- Carries one end of all 27 rollers of a loading table, on which a crane sets down steel for blasting. One rail stands on each side.
- Datum: x = 0 at the blasting machine's entrance face, shop floor z = 0. The table ends at x = 8,744.
- Bearings: UCP 210, foot 60 mm wide, axis 57.2 mm above it, two M16 bolts 159 mm apart. Roller axes are at z = 717.2, the first at x = 161.9, then every 323.85 mm. Tapped bars take the bolts from below.
- Legs: nine, 120 mm wide, up to z = 520, the first at x = 809.6, then every 971.55 mm.
- On the far side, chain guards are screwed on from below with M8 at x = 485.8, 3,886.2, 4,857.8 and 8,258.2.
- On the near side, ribs are welded in between the flanges under the bearings. Those at x = 161.9, 3,076.6 and 5,991.2 each carry an eye for the stop cord, which sticks out of the open side.
- Load: 4 t on four rollers. If it lies right at one side, each bearing there takes 9.8 kN.
- Indoors, with shot and dust. 40 a year.

A straight beam with many holes suits stock section: a 140 × 60 × 8 channel in S235, sawn to 8,704 mm, drilled, tapped and, once the table is welded together, painted. It stops 20 mm short of each end of the table.

The height fills the room between the legs and the bearings' feet, and the 60 mm flange is as wide as a foot. The channel opens outward, so the tapped bars under its top flange go in from outside.

The worst place is the overhang beside the machine, where two rollers lie beyond the first leg. At the bolt hole next to that leg the moment is 9.8 kN × (244 + 568) mm = 8.0 kN m. The drilled channel's modulus alone is about 64,000 mm³, which would give 125 MPa with the work at rest, against S235's 235.

The open channel alone would still be too weak there. Steel that the crane lets go of all at once doubles the stress to 250 MPa. The bearings also stand 46 mm from the open channel's shear centre and would twist it with 2 × 9.8 kN × 46 mm = 0.9 kN m. In plain torsion that would be 173 MPa of shear, where S235 yields at 136.

Between the legs the open channel would be too weak as well. Each end of a span takes the twist of one bearing, 0.45 kN m, which the doubled load brings to the same 0.9 kN m.

So a plate 130 mm high and 6 mm thick closes the open side over the whole length. It comes loose with the channel, and is welded along both flanges' edges as the table is welded together, once the tapped bars and the ribs are in. The model shows it in place. Three 35 mm holes in it pass the cord's eyes, whose ears are 8 mm thick and 28 mm high. The modulus rises to about 80,000 mm³, which gives 200 MPa under the doubled load, with less than 20 MPa of shear from the twist.

The chain guards' tabs, which reach 40 mm under the far rail, have to come out past the plate. The guards' designer is asked to make them 5 mm shorter. Their M8 threads stay 20 mm in from the flange's edge.

The 54 bearing holes are 17.5 mm for M16. They and the four M8 threads lie symmetrically about mid-length. One rail therefore serves both sides, turned end for end, and the near one simply leaves its M8 threads unused, the far one the three holes in its plate.

The model, in build123d:

```python
"""Infeed rail with its closing plate on, drawn as the near one lies: x as in the brief, y = 0 at the web's back, z = 0 at the rail's top, 660 mm above the shop floor."""

from math import atan2, cos, degrees, dist, radians, sin, tan
from build123d import *

CLEAR = {6: 6.6, 8: 9, 10: 11, 12: 13.5, 16: 17.5, 20: 22}  # ISO 273 clearance holes
PILLOW_SPAN = 159
CHAIN_12B = (19.05, 12.07, 11, 16)
SPROCKET_TEETH = 18
ROLLER_LINKS = 52
PITCH = (ROLLER_LINKS - SPROCKET_TEETH) / 2 * CHAIN_12B[0]  # whole links lie taut from roller to roller
INFEED_ROLLERS = 27
RAIL = (140, 60, 8)
RAIL_GAP = 20
CLOSING_PLATE = (130, 6)  # height, thickness; welded on the flanges' edges after the tapped bars and the ribs are in
CORD_RIBS, CORD_EAR_Z, CORD_HOLE = (18, 9, 0), -50, 35  # the rollers whose ribs carry an eye; the plate's holes for them
GUARD_THREAD_IN = 20  # the chain guards' M8 threads, from the flange's edge
CUT = Mode.SUBTRACT
WAYS = {"X": (1, 0, 0), "Y": (0, 1, 0), "Z": (0, 0, 1)}
SIDES = (-1, 1)


def across(axis, at):
    """The sketch plane square to an axis; its coordinates are (y, z), (x, z) or (x, y)."""
    return {"X": Plane.YZ.offset(at), "Y": Plane.XZ.offset(-at), "Z": Plane.XY.offset(at)}[axis]


def radial(r, angle, about=(0, 0)):
    return about[0] + r * cos(radians(angle)), about[1] + r * sin(radians(angle))


def heading(a, b):
    return degrees(atan2(b[1] - a[1], b[0] - a[0]))


def outline(plane, corners):
    """A sketch through corners (u, v) or (u, v, radius)."""
    ends = []
    for before, p, after in zip([corners[-1], *corners], corners, [*corners[1:], corners[0]]):
        r = p[2] if len(p) > 2 else 0
        turn = (heading(p, after) - heading(before, p) + 180) % 360 - 180
        reach, rise = r * tan(radians(abs(turn) / 2)), r / cos(radians(turn / 2)) - r
        inward = heading(before, p) + turn / 2 + (90 if turn > 0 else -90)
        ends.append((radial(reach, heading(p, before), p), radial(rise, inward, p), radial(reach, heading(p, after), p)))
    with BuildSketch(plane) as sketch:
        with BuildLine():
            for (a, middle, b), following in zip(ends, [*ends[1:], ends[0]]):
                if dist(a, b) > 1e-6:
                    ThreePointArc(a, middle, b)
                if dist(b, following[0]) > 1e-6:
                    Line(b, following[0])
        make_face()
    return sketch.sketch


def prism(axis, corners, a, b, mode=Mode.ADD):
    extrude(outline(across(axis, a), corners), amount=b - a, dir=WAYS[axis], mode=mode)


def rounds(axis, centres, d, a, b, bore=0, mode=Mode.ADD):
    with BuildSketch(across(axis, a)) as sketch:
        with Locations(*centres):
            Circle(d / 2)
            if bore:
                Circle(bore / 2, mode=CUT)
    extrude(sketch.sketch, amount=b - a, dir=WAYS[axis], mode=mode)


def holes(axis, centres, d, a, b):
    rounds(axis, centres, d, a, b, mode=CUT)


def channel(size):
    """A channel's section: back on u = 0, flanges toward -u, top on v = 0."""
    h, w, t = size
    return [(0, 0), (-w, 0), (-w, -t), (-t, -t), (-t, t - h), (-w, t - h), (-w, -h), (0, -h)]


def stations(count):
    return [PITCH * (k + 0.5) for k in range(count)]


def pillow_bolts(places):
    return [(x + s * PILLOW_SPAN / 2, -RAIL[1] / 2) for x in places for s in SIDES]  # UCP 210 frame


def hood_tabs(count):
    """A table has two chain guards; these are the tabs of one."""
    length = count * PITCH / 2
    return [length / 9, length - length / 9]


def hood_bolts(count):
    return [(start + x, GUARD_THREAD_IN - RAIL[1]) for start in (0, count * PITCH / 2) for x in hood_tabs(count)]


count = INFEED_ROLLERS
web_bolts = ()

with BuildPart() as part:
    prism("X", channel(RAIL), RAIL_GAP, count * PITCH - RAIL_GAP)
    height, t = CLOSING_PLATE
    face, low = -RAIL[1] - t, -(RAIL[0] + height) / 2
    prism("X", [(face, low), (-RAIL[1], low), (-RAIL[1], low + height), (face, low + height)], RAIL_GAP, count * PITCH - RAIL_GAP)
    holes("Y", [(stations(count)[k], CORD_EAR_Z) for k in CORD_RIBS], CORD_HOLE, face, -RAIL[1])
    holes("Z", pillow_bolts(stations(count)), CLEAR[16], -RAIL[2], 0)
    holes("Z", hood_bolts(count), 8, -RAIL[0], RAIL[2] - RAIL[0])
    if web_bolts:
        holes("Y", web_bolts, 8, -RAIL[2], 0)

result = part.part
```
